A 2.3 mm motor shaft needs a gear to drive the first planetary stage of a hand-held screwdriver. Three planets surround it at a centre distance of 6.75 mm, each with 15 teeth of module 0.5 and a 25° pressure angle. Their front faces are the datum, and they are 4 mm wide. The shaft's end is flush with the datum, and a turning carrier lies 0.2 mm ahead of it. Behind the planets, a disc with an 8 mm hole starts at 4.4 mm and a motor plate, whose 6.5 mm hole the gear can't enter, at 4.9 mm. The motor runs at 12,000 rpm in either direction and stalls at 80 N mm. The gear is fitted from the shaft's end, with the motor already on its plate, and runs in grease. 4,000 a year.

The centre distance leaves a pitch radius of 6.75 − 3.75 = 3 mm, so there are 12 teeth. At 25° they can be hobbed without undercut. The gear is 7 mm over its tips and clears the disc's hole.

It is 4.6 mm long: the planets' full width and 0.6 mm more, which takes up small errors in pressing depth and still leaves 0.3 mm to the motor plate.

There is no room for a key or set screw, with 1.2 mm between bore and tooth roots. A press fit is enough, since the stall torque is only 80 / 1.15 = 70 N at the shaft's surface. The bore is 2.28 mm and opens at the motor's end in a 30° lead-in, 2.6 mm wide, which centres it on the shaft.

I turn and hob it from 42CrMo4 and leave out later hardening, so the bore keeps its machined size.

CAD program (OpenSCAD, mm):

```openscad
// Pinion.

$fn = 96;

PINION_PRESS = 0.02;
MODULE = 0.5;
PRESSURE_ANGLE = 25;
BACKLASH = 0.05;
SUN = 12;
PINION_L = 4.6;
PINION_LEAD = 0.15;
MOTOR_SHAFT = 2.3;

eps = 0.01;
arc_steps = 12;

function polar(r, angle) = r * [cos(angle), sin(angle)];

// Points of the arc from a through b to c, without c itself.
function arc(a, b, c) =
    let (
        u = b - a,
        v = c - a,
        centre = a + [v.y * (u * u) - u.y * (v * v), u.x * (v * v) - v.x * (u * u)] / (2 * cross(u, v)),
        sweep = 2 * atan2(cross(u, c - b), u * (c - b)),
        s = a - centre
    )
    [for (i = [0 : arc_steps - 1])
        let (t = sweep * i / arc_steps)
        centre + [s.x * cos(t) - s.y * sin(t), s.x * sin(t) + s.y * cos(t)]];

module funnel(d0, d1, z0, z1) {
    // runs on past z1 at the same slope
    translate([0, 0, z0])
        cylinder(h = z1 - z0 + eps, d1 = d0, d2 = d1 + eps * (d1 - d0) / (z1 - z0));
}

// An involute outline with a tooth on +x, reaching so many modules outside and inside its pitch circle.
module teeth(count, outer = 1, inner = 1.25, backlash = BACKLASH) {
    pitch = MODULE * count / 2;
    base = pitch * cos(PRESSURE_ANGLE);
    tip = pitch + outer * MODULE;
    root = pitch - inner * MODULE;

    // both in degrees
    function roll(r) = tan(acos(base / r)) * 180 / PI - acos(base / r);
    function half(r) = (PI * MODULE / 2 - backlash) / 2 / pitch * 180 / PI + roll(pitch) - roll(max(r, base));

    middle = pitch - 0.1 * MODULE;

    polygon([
        for (k = [0 : count - 1])
            let (a = 360 * k / count)
            each concat(
                arc(polar(root, a - half(root)), polar(middle, a - half(middle)), polar(tip, a - half(tip))),
                arc(polar(tip, a - half(tip)), polar(tip, a), polar(tip, a + half(tip))),
                arc(polar(tip, a + half(tip)), polar(middle, a + half(middle)), polar(root, a + half(root))),
                arc(polar(root, a + half(root)), polar(root, a + 180 / count), polar(root, a + 360 / count - half(root)))
            )
    ]);
}

difference() {
    linear_extrude(PINION_L)
        teeth(SUN);

    translate([0, 0, -eps])
        cylinder(h = PINION_L + 2 * eps, d = MOTOR_SHAFT - PINION_PRESS);

    funnel(MOTOR_SHAFT - 2 * PINION_LEAD, MOTOR_SHAFT + 2 * PINION_LEAD, PINION_L - 2 * PINION_LEAD * sqrt(3), PINION_L);
}
```
